Each end of a magnetic piston in a 16 mm tube is closed by one of these, 4,800 a year, which clamps a stack of 15.4 mm rings and must let no air through along the central shaft. Taking the stack's end face as datum, the 4.9 mm shaft stands out 1.5 mm and continues as an M4 stud to 8 mm. The part carries a split plastic bearing ring (13.6 mm inside, 4.8 wide), beside the stack either a rubber seal 1.4 mm wide or a 1.5 mm felt, both for an 11.5 mm seat, and on its outer end a rubber buffer 3 mm thick with a 7.7 mm hole and a 1.1 mm lip. The tube's cap is 16 mm away at the end of stroke; air reaches 7 bar, and the joint is tightened to 0.6 N m.

A blind thread is the simplest way to stop air along the shaft. The hole ends flat at 10.3 mm, and 1.2 mm of metal remains under the driving slot, so no shaft seal is needed. Its floor must be cut with a flat-bottomed drill: the point of an ordinary 118° drill would reach 11.3 mm and leave only 0.2 mm. A 5 mm pilot at its mouth centres the part on the shaft.

The seat beside the stack is 11.5 mm across and 1.7 wide, and takes either seal or felt, so one piece serves both ends. Next come a small V groove for grease and a 5 mm wide groove for the bearing ring. The body is 15.5 mm, so the aluminium stays off the tube.

The nose has an 8 mm neck behind a 9.2 mm lip, over which the buffer springs. Its tip at 13 mm stays 1 mm behind the buffer's face. The seat, the ring's groove and the thread are cut from 6061 in one chucking, and the 1.7 mm slot is milled.

CAD program (build123d, mm):

```python
"""Piston end. Its thread is blind, so no air passes along the shaft."""

import math
from build123d import *

EDGE = 0.3  # broken edges and lead-ins
DRILL_POINT = 118
M4 = (4, 0.7)
PISTON_D, PISTON_END_L = 15.5, 11
SEAL_ROOT = 11.5
SEAL_SEAT_W = 1.7
GREASE_Z, GREASE_DEPTH = 3.5, 0.6
GREASE_VEE = [(PISTON_D, GREASE_Z - GREASE_DEPTH), (PISTON_D - 2 * GREASE_DEPTH, GREASE_Z), (PISTON_D, GREASE_Z + GREASE_DEPTH)]
BAND_Z = 4.8
BAND_W = 5
BAND_ROOT = 13.6
NOSE_NECK_D, NOSE_NECK_L, NOSE_D, NOSE_L = 8, 1.1, 9.2, 2
PILOT_D, PILOT_DEPTH, END_THREAD, END_DRILL = 5, 2, 9.1, 10.3
DRIVE_W, DRIVE_DEPTH = 1.7, 1.5  # slot for an ISO 2380 blade, 1.6 x 8
DOWN = (Align.CENTER, Align.CENTER, Align.MAX)


def core(thread):
    """The tap drill."""
    return thread[0] - thread[1]


def half_section(*points):
    """A sketch to revolve about z, from (diameter, z) points."""
    with BuildSketch(Plane.XZ, mode=Mode.PRIVATE) as section:
        Polygon(*[(d / 2, z) for d, z in points], align=None)
    return section.sketch


def groove(root, z, width):
    """The section of an outside groove."""
    return half_section((root, z), (2 * root, z), (2 * root, z + width), (root, z + width))


def hole_section(steps, lead=EDGE, point=False):
    """The half section of a hole down from z = 0, with a lead-in; steps: (diameter, depth)."""
    points, top = [(0, 0), (steps[0][0] + 2 * lead, 0)], lead
    for d, depth in steps:
        points += [(d, -top), (d, -depth)]
        top = depth
    tip = steps[-1][0] / 2 / math.tan(math.radians(DRILL_POINT / 2)) if point else 0
    return half_section(*dict.fromkeys(points), (0, -top - tip))


def holes(places, way, steps, lead=EDGE, point=False):
    """Cutters for stepped holes that start at these places, in a face that looks that way."""
    with BuildPart(mode=Mode.PRIVATE) as cutter:
        revolve(hole_section(steps, lead, point), Axis.Z)
    return [Plane(origin=p, z_dir=way).location * cutter.part for p in places]


nose, tip = PISTON_END_L + NOSE_NECK_L, PISTON_END_L + NOSE_L
with BuildPart() as end:
    revolve(half_section((0, 0), (SEAL_ROOT - 2 * EDGE, 0), (SEAL_ROOT, EDGE), (SEAL_ROOT, SEAL_SEAT_W), (PISTON_D, SEAL_SEAT_W),
                         (PISTON_D, PISTON_END_L - EDGE), (PISTON_D - 2 * EDGE, PISTON_END_L), (NOSE_NECK_D, PISTON_END_L),
                         (NOSE_NECK_D, nose), (NOSE_D, nose), (NOSE_D, tip - EDGE), (NOSE_D - 2 * EDGE, tip), (0, tip)), Axis.Z)
    revolve(groove(BAND_ROOT, BAND_Z, BAND_W), Axis.Z, mode=Mode.SUBTRACT)
    revolve(half_section(*GREASE_VEE), Axis.Z, mode=Mode.SUBTRACT)
    add(holes([(0, 0, 0)], (0, 0, -1), [(PILOT_D, PILOT_DEPTH), (M4[0], END_THREAD), (core(M4), END_DRILL)]), mode=Mode.SUBTRACT)
    with Locations((0, 0, tip)):
        Box(PISTON_D, DRIVE_W, DRIVE_DEPTH, align=DOWN, mode=Mode.SUBTRACT)

result = end.part
```
